Between a robot's rotary union and the plate that carries its suction cups, the gripper body sets a distance of 90 mm, in which the vacuum hoses bend. The union's face is the datum: it has a 63 H7 recess, six through holes for M8 screws on a 100 mm circle that clamp body and union to the robot, and an 8 mm dowel 50 mm from the centre, midway between two of the screws. The cup plate lies on the far end and takes eight M6 screws on a 138 mm circle, the nearest 7.5° clockwise of the dowel, seen from the plate. When the base stops hard, a sheet pulls sideways with 1.3 kN, 244 mm from the datum. Mass counts against the payload, operators knock the gripper about, and 2,000 are needed a year.

Light, stiff and round: the body is a cup turned from hollow 6061-T6 bar, about 1.5 kg.

- Outside it is 150 mm wide. The bore is 126 mm, so the 12 mm wall is centred on the 138 mm screw circle and has 3 mm of metal on each side of the M6 threads.
- The bore also clears the M8 heads, which reach out to 113 mm, so a straight key gets to them.
- The floor is 10 mm thick with a 50 mm hole. Its 4 mm spigot centres the body in the union.
- The dowel enters a slot that points at the centre, so it only sets the angle.
- The sideways pull makes 1.3 kN × 0.244 m = 317 N m. On the wall's 166 cm³ that is 2 MPa. The M8 screws hold in the robot's flange, 60 mm behind the union's face, where the pull makes 1.3 kN × 0.304 m = 395 N m and adds about 2.6 kN to the worst of them. The wall is therefore set by its threads and leaves a large reserve for knocks.

CAD program (build123d, mm):

```python
"""Gripper body. Z runs from the robot's wrist toward the cup plate; the union's face, the datum, is at Z = 235."""

import math
from typing import NamedTuple
from build123d import *

UP = Plane.XY
ALONG = Plane.ZX
CENTRE = [(0, 0)]
METRIC = {3: (0.5, 5.5, 2.5, 3.4, 6.5), 4: (0.7, 7, 3, 4.5, 8), 5: (0.8, 8.5, 4, 5.5, 10), 6: (1, 10, 5, 6.6, 11), 8: (1.25, 13, 6, 9, 15),
          10: (1.5, 16, 8, 11, 18), 12: (1.75, 18, 10, 13.5, 20), 16: (2, 24, 14, 17.5, 26), 20: (2.5, 30, 17, 24, 48)}


class Cut(NamedTuple):
    """A machined feature from station top to station bottom.
    plane: all beyond bottom; face, slot: a cutter's track; mill: a round pocket or land; spot: a land cut in one plunge; back: the far side of a flange, outside d;
    fit: an H7 seat with its lead-in; pinslot: a dowel's slot, finished on both flanks; bore: a deep bore; lead: the lead-in at its other end; groove: for an O-ring, d its middle; drill, ream, tap: holes."""
    kind: str
    frame: Plane
    points: list
    d: float
    top: float
    bottom: float
    cored: float = 0
    pitch: float = 0


class Bolts(NamedTuple):
    """A set of socket screws: heads on station seat, threads from station face, counterbores from station top; washer: diameter and thickness of a captive one."""
    frame: Plane
    points: list
    d: int
    length: float
    seat: float
    face: float
    top: float = None
    washer: tuple = None

    @property
    def way(self):
        return 1 if self.seat > self.face else -1

    @property
    def own(self):
        """The same set, for a piece that is drawn about the set's axis."""
        return self._replace(frame=UP)

    def clear(self):
        hole = Cut("drill", self.frame, self.points, METRIC[self.d][3], self.seat, self.face - self.way)
        return [hole] if self.top is None else [Cut("mill", self.frame, self.points, self.washer[0] + 2 if self.washer else METRIC[self.d][4], self.top, self.seat), hole]

    def tapped(self, through=None):
        """The threads, two pitches past the screws' tips or past a wall of that thickness."""
        pitch, end = METRIC[self.d][0], self.face - self.way * through if through else self.seat - self.way * self.length
        return [Cut("tap", self.frame, self.points, self.d, self.face, end - self.way * math.ceil(2 * pitch), pitch=pitch)]

    def places(self, link):
        return [link * self.frame.location * station(self.seat, self.way, p) for p in self.points]


class Round(NamedTuple):
    """A turned form: from station start, each (diameter, end station) outside and inside; an inside diameter of 0 is solid."""
    start: float
    outside: list
    inside: list = ()
    edge: float = 0.5


def polar(radius, angle, about=(0, 0)):
    return about[0] + radius * math.cos(math.radians(angle)), about[1] + radius * math.sin(math.radians(angle))


def circle(d, count, first=0, about=(0, 0)):
    return [polar(d / 2, first + k * 360 / count, about) for k in range(count)]


def station(z, way=1, at=(0, 0), turn=0):
    """A place on an axis, looking along it or against it."""
    return Pos(*at, z) * Rot(0, 0, turn) * Rot(0 if way > 0 else 180, 0, 0)


def through(frame, at):
    """The parallel axis through a point of the frame."""
    return Plane(frame.from_local_coords(at), frame.x_dir, frame.z_dir)


FLANGE_OUT = 175
LEAD_IN = 0.8
PILOT_PLAY = 0.04
PIN_PLAY, PIN_FLOAT = 0.02, 1  # of a dowel in its slot: across, and along it each way
FACE_GROOVE = (2.7, 1.55)  # wide and deep: squeezes a 2 mm cord by 22%


def slotted(holes):
    """Dowel holes in the piece that is set on. The last is a slot that points at the other, or at the pilot, so that its dowel only clocks the joint."""
    *others, at = holes.points
    fixed = (others or CENTRE)[0]
    angle = math.degrees(math.atan2(at[1] - fixed[1], at[0] - fixed[0]))
    slot = holes._replace(kind="pinslot", points=[polar(s * PIN_FLOAT, angle, at) for s in (-1, 1)], d=holes.d + PIN_PLAY)
    return [holes._replace(points=others), slot] if others else [slot]


UNION_FACE = FLANGE_OUT + 60  # the tool side of the vacuum's rotary union
TOOL_BOLTS = Bolts(ALONG, circle(100, 6, 0), 8, 80, UNION_FACE + 10, FLANGE_OUT)  # ISO 9409-1-100-6-M8
TOOL_DOWEL = [polar(50, 30)]


def spigot(d):
    return d - PILOT_PLAY * (1 if d < 200 else 3)


GRIPPER_FACE = 325
GRIPPER_T = 10
GRIPPER_BODY = Round(UNION_FACE - 4, [(spigot(63), UNION_FACE), (150, GRIPPER_FACE)], [(50, TOOL_BOLTS.seat), (126, GRIPPER_FACE)], 1)
GRIPPER_BOLTS = Bolts(ALONG, circle(138, 8, 22.5), 6, 25, GRIPPER_FACE + GRIPPER_T, GRIPPER_FACE)
GRIPPER_BODY_CUTS = [Cut("drill", UP, TOOL_BOLTS.points, 9, UNION_FACE, TOOL_BOLTS.seat + 1), *slotted(Cut("ream", UP, TOOL_DOWEL, 8, UNION_FACE, UNION_FACE + 11)), *GRIPPER_BOLTS.own.tapped()]


def figure(points):
    """A closed outline through (u, v) or (u, v, corner radius)."""
    with BuildSketch() as outline:
        with BuildLine():
            Polyline(*[p[:2] for p in points], close=True)
        make_face()
        for r, z, radius in (p for p in points if len(p) == 3):
            fillet(outline.vertices().sort_by_distance((r, z))[0], radius)
    return outline.sketch


def spin(points, frame=UP, mode=Mode.ADD):
    """Revolves an outline of (radius, station) about the frame's axis."""
    revolve(Plane(frame.origin, frame.x_dir, -frame.y_dir) * figure(points), Axis(frame.origin, frame.z_dir), mode=mode)


def prism(sketch, frame, start, end, draft=0, mode=Mode.ADD):
    """Extrudes a sketch between two stations, narrowing by the draft."""
    extrude(frame.offset(start) * sketch, abs(end - start), dir=frame.z_dir * (end - start), taper=draft, mode=mode)


def oblong(wide, long, radius=0, at=CENTRE):
    with BuildSketch() as outline:
        with Locations(*at):
            RectangleRounded(wide, long, radius) if radius else Rectangle(wide, long)
    return outline.sketch


def track(points, d):
    """What a cutter sweeps from point to point."""
    with BuildSketch() as outline:
        for a, b in zip(points, points[1:]):
            with Locations(((a[0] + b[0]) / 2, (a[1] + b[1]) / 2)):
                SlotCenterToCenter(math.dist(a, b), d, rotation=math.degrees(math.atan2(b[1] - a[1], b[0] - a[0])))
    return outline.sketch


def cutter(cut):
    """The room that one hole, pocket or seat takes, about its own axis."""
    r, way = cut.d / 2, 1 if cut.top > cut.bottom else -1
    mouth = cut.top + way * 0.5
    side = [(r, mouth), (r, cut.bottom)]
    if cut.kind in ("fit", "lead"):
        side = [(r + LEAD_IN + 0.5, mouth), (r, cut.top - way * LEAD_IN), (r, cut.bottom)]
    if cut.kind == "tap":
        side += [(r - cut.pitch / 2, cut.bottom), (r - cut.pitch / 2, cut.bottom - way * 2 * cut.pitch)]
    if cut.kind == "ream":
        side += [(r - 0.04, cut.bottom - way)]
    with BuildPart() as room:
        spin([(0, mouth), *side, (0, side[-1][1])])
    return room.part


def machine(cuts):
    for cut in cuts:
        beyond = cut.top + math.copysign(0.5, cut.top - cut.bottom)
        if cut.kind == "plane":
            prism(oblong(cut.d, cut.d, at=cut.points), cut.frame, cut.bottom, beyond, mode=Mode.SUBTRACT)
        elif cut.kind == "back":
            turn(Round(cut.top, [(cut.d + 50, cut.bottom)], [(cut.d, cut.bottom)], 0), cut.frame, Mode.SUBTRACT)
        elif cut.kind == "groove":
            turn(Round(beyond, [(cut.d + FACE_GROOVE[0], cut.bottom)], [(cut.d - FACE_GROOVE[0], cut.bottom)], 0), through(cut.frame, *cut.points), Mode.SUBTRACT)
        elif cut.kind in ("face", "slot", "pinslot"):
            prism(track(cut.points, cut.d), cut.frame, cut.bottom, beyond, mode=Mode.SUBTRACT)
        else:
            room = cutter(cut)
            with Locations(*[cut.frame.location * Pos(*p) for p in cut.points]):
                add(room, mode=Mode.SUBTRACT)


def profile(form):
    """The (radius, station) outline of a turned form, anticlockwise, with its outside corners chamfered."""
    sides = []
    for steps in (form.outside, form.inside or [(0, form.outside[-1][1])]):
        starts = [form.start, *(end for _, end in steps)]
        sides.append([(d / 2, z) for (d, end), start in zip(steps, starts) for z in (start, end)])
    sharp, points = sides[0] + sides[1][::-1], []
    for k, b in enumerate(sharp):
        a, c = sharp[k - 1], sharp[(k + 1) % len(sharp)]
        size = min(form.edge, math.dist(a, b) / 2.5, math.dist(b, c) / 2.5)
        if b[0] > 0 and size >= 0.3 and (b[0] - a[0]) * (c[1] - b[1]) > (b[1] - a[1]) * (c[0] - b[0]):
            points += [tuple(v + (w - v) * size / math.dist(b, end) for v, w in zip(b, end)) for end in (a, c)]
        else:
            points.append(b)
    return points


def turn(form, frame=UP, mode=Mode.ADD):
    spin(profile(form), frame, mode)


form = GRIPPER_BODY
cuts = GRIPPER_BODY_CUTS

with BuildPart() as piece:
    turn(form)
    machine(cuts)

result = piece.part
```
